Four plug-in gas cells must stay on their board when a dropped sensor pod stops at 1,500 g. From the centre of the board's face, the cells stand at (±12, ±12) mm, 20 mm across and 16.6 mm high; on each lie a foam ring, 19 mm outside and 14 mm inside, squeezed from 1.5 to 1 mm, and a 0.2 mm membrane that needs open air. The heaviest cell, 22 g, pushes with 325 N. The board is 79 mm across, with 2.2 mm screws at (±29, ±17). It lies on a drum of the same width, whose three tabs, 5 mm wide and 1.4 mm thick, rise 1.4 mm above the board's face at its rim, at 0°, 135° and 270°. Cameras 9 mm wide can be driven in at 52°, 172° and 292°: beyond radius 28.5 mm, stay below 3.9 mm there. Plugs enter sockets of 7 × 4.25 mm at radius 32 mm, 5.5 mm anticlockwise of the lines at 60°, 180° and 300°, and one of 8.25 × 4.25 mm at (26.5, 0). A receiver of 9.6 × 14 mm, 2 mm high, sits at (0, −30.2). Foam presses on the outside, and a 12 mm foam plug stands on the axis. 200 a year.

Each cell needs support all round and a stop over its face, so the part has four cups, 20.4 mm inside and 17.8 mm deep: cell, squeezed ring and membrane exactly.

A 1.3 mm lip with a 14 mm opening holds the stack and leaves the inlet free. If the pod lands on this side, 325 N bear on the lip 1.9 mm from its root. Over 64 mm of circumference that is about 34 MPa, against some 48 MPa for printed PA12. The cup's wall takes the same bending. With only 1.1 mm it would bear about 48 MPa, and 4 MPa of pull besides. That is too much, so the wall is 1.3 mm all round; it bears about 38 MPa, and the cups still end within radius 28.5 mm and 0.6 mm clear of the nearest socket. Toward the foam plug, a well of 11.4 mm would leave only 1.07 mm, however thick the cups are outside, so the well is 10.9 mm; this leaves 1.3 mm there, and the soft plug still goes in.

The cups join in a central block, whose 10.9 mm well grips the foam plug. Round them a 1.5 mm cover slopes down to the board's rim, so that the foam bears on a cone. It sinks to 3.7 mm behind the cameras, but not over the receiver, and has a window for each plug.

Deep cups, sunk bosses and a thin cover in one piece suit powder printing at 200 a year.

The part in CadQuery (millimetres):

```python
"""Cell retainer. The sensor board's cover. Its four cups stand on the board, and hold each cell all round and by the whole rim of its face.
z = 0 lies 14.6 below the board's face."""

import math
import cadquery as cq

EDGE = 0.3
FILM_T = 0.2
PORT_ANGLES = (60, 180, 300)  # middles of the sunk places; the cameras stand 8 degrees clockwise of them
CORE_R, SHOULDER_Z, CROWN_R, CROWN_Z = 39.5, 17, 29, 24  # radius of drum and board, and the cone on which the foam bears
CORE_WALL, COVER_WALL, PRINT_PLAY = 1.4, 1.5, 0.2
TAB_ANGLES, TAB_W = (0, 135, 270), 5  # locate boards and covers on the drum
BOARD_Z, BOARD_T, BOARD_HOLE = 13, 1.6, 2.5
FRONT_SCREWS = (58, 34)
BOSS_D = 7.2
SINK_D = 5
BOSS_FLOOR = 2
DIMPLE_R, DIMPLE_W, DIMPLE_Z = 22, 21, 18.3  # behind each camera the cover sinks, and leaves it 12 to give way
FINGER_W = 14  # and round the plug at (26.5, 0), for a finger
SHIELD_ROOM = 0.8  # the cameras' dimples end so far from the shield of the receiver
CELL_D = 20
CELL_H = 16.6
CELL_PITCH = 24
CUP_WALL, CUP_LIP, INLET_D = 1.3, 1.3, 14  # the retainer has a cup round each cell; its wall takes the lip's bending
GASKET_T = 1.5
GASKET_SQUEEZE = 0.5
STOP_D = 12
STOP_GRIP = 1.1  # so tight that 1.3 of wall stands between the well and each cup
SOCKETS = {"Camera": (7, 4.25), "Climate": (8.25, 4.25)}  # JST GH 3 and 4
PLUG_ROOM = 0.8
RECEIVER_SHIELD = (8.6, 13)
CAMERA_SOCKET = (32, 5.5)  # out from the middle, and aside from the camera's way
CLIMATE_SOCKET = (26.5, 0, 90)
RECEIVER = (0, -30.2)
BOARD_TOP = BOARD_Z + BOARD_T
CUP_D, CUP_DEPTH = CELL_D + 2 * PRINT_PLAY, CELL_H + GASKET_T - GASKET_SQUEEZE + FILM_T
CUP_TOP = BOARD_TOP + CUP_DEPTH + CUP_LIP


def outward(r, width, angle=0, z=0):
    """A block that reaches from radius r out past the rim, and from z up past the crown"""
    return (
        cq.Workplane("XY")
        .box(CORE_R, width, CROWN_Z + 1, centered=(False, True, False))
        .translate((r, 0, z))
        .rotate((0, 0, 0), (0, 0, 1), angle)
    )


def board_outline():
    """A disc with notches for the drum's tabs"""
    disc = cq.Workplane("XY").circle(CORE_R).extrude(CROWN_Z + 1)
    for a in TAB_ANGLES:
        disc = disc.cut(outward(CORE_R - CORE_WALL - 2 * PRINT_PLAY, TAB_W + 3 * PRINT_PLAY, a))
    return disc.edges("|Z").fillet(0.5)


def cover_body(wall=0):
    """A rim and a conical shoulder, sunk behind the cameras, but not over the receiver. With a wall, the hollow in it."""
    slope = math.atan2(CROWN_Z - SHOULDER_Z, CORE_R - CROWN_R)
    drop, inward = wall * math.tan(math.pi / 4 - slope / 2), wall * math.tan(slope / 2)
    body = (
        cq.Workplane("XZ")
        .polyline([
            (0, BOARD_TOP),
            (CORE_R - wall, BOARD_TOP),
            (CORE_R - wall, SHOULDER_Z - drop),
            (CROWN_R - inward, CROWN_Z - wall),
            (0, CROWN_Z - wall),
        ])
        .close()
        .revolve(360, (0, 0), (0, 1))
    )
    width, length = (size + 2 * (SHIELD_ROOM + COVER_WALL - wall) for size in RECEIVER_SHIELD)
    shield = (
        cq.Workplane("XY")
        .box(width, length, CROWN_Z + 1, centered=(True, True, False))
        .translate((*RECEIVER, DIMPLE_Z - wall))
    )
    for a in PORT_ANGLES:
        body = body.cut(outward(DIMPLE_R - wall, DIMPLE_W + 2 * wall, a, DIMPLE_Z - wall).cut(shield))
    return body.cut(outward(DIMPLE_R - wall, FINGER_W + 2 * wall, z=DIMPLE_Z - wall))


def window(kind):
    width, length = (size + 2 * PLUG_ROOM for size in SOCKETS[kind])
    return (
        cq.Workplane("XY", origin=(0, 0, BOARD_TOP))
        .box(width, length, CROWN_Z, centered=(True, True, False))
        .edges("|Z")
        .fillet(1)
    )


def cover():
    """Stands on its board's rim and on four sunk bosses, and has a window for each plug"""
    bosses = (
        cq.Workplane("XY", origin=(0, 0, BOARD_TOP))
        .rarray(*FRONT_SCREWS, 2, 2)
        .circle(BOSS_D / 2)
        .extrude(CROWN_Z)
    )
    body = (
        cover_body()
        .cut(cover_body(COVER_WALL).cut(bosses))
        .intersect(board_outline())
        .copyWorkplane(cq.Workplane("XY", origin=(0, 0, CROWN_Z)))
        .rarray(*FRONT_SCREWS, 2, 2)
        .cboreHole(BOARD_HOLE, SINK_D, CROWN_Z - BOARD_TOP - BOSS_FLOOR)
    )
    for a in PORT_ANGLES:
        body = body.cut(window("Camera").translate((*CAMERA_SOCKET, 0)).rotate((0, 0, 0), (0, 0, 1), a))
    x, y, turn = CLIMATE_SOCKET
    return body.cut(window("Climate").rotate((0, 0, 0), (0, 0, 1), turn).translate((x, y, 0)))


lid = cover()
cups = [(x * CELL_PITCH / 2, y * CELL_PITCH / 2) for x in (1, -1) for y in (1, -1)]
mouth = cq.Solid.makeCone(CUP_D / 2 + EDGE, CUP_D / 2, EDGE, cq.Vector(0, 0, 0), cq.Vector(0, 0, -1))

result = (
    cq.Workplane("XY", origin=(0, 0, BOARD_TOP))
    .rect(CELL_PITCH, CELL_PITCH)
    .extrude(CUP_TOP - BOARD_TOP)
    .pushPoints(cups)
    .circle(CUP_D / 2 + CUP_WALL)
    .extrude(CUP_TOP - BOARD_TOP)
    .union(lid)
    # the cups are bored from below
    .copyWorkplane(cq.Workplane("YX", origin=(0, 0, BOARD_TOP)))
    .pushPoints(cups)
    .cboreHole(INLET_D, CUP_D, CUP_DEPTH)
    .pushPoints(cups)
    .cutEach(lambda loc: mouth.moved(loc), True)
    .copyWorkplane(cq.Workplane("XY", origin=(0, 0, CUP_TOP)))
    .pushPoints([(0, 0)])
    .hole(STOP_D - STOP_GRIP, CUP_TOP - BOARD_TOP - COVER_WALL)
)
```
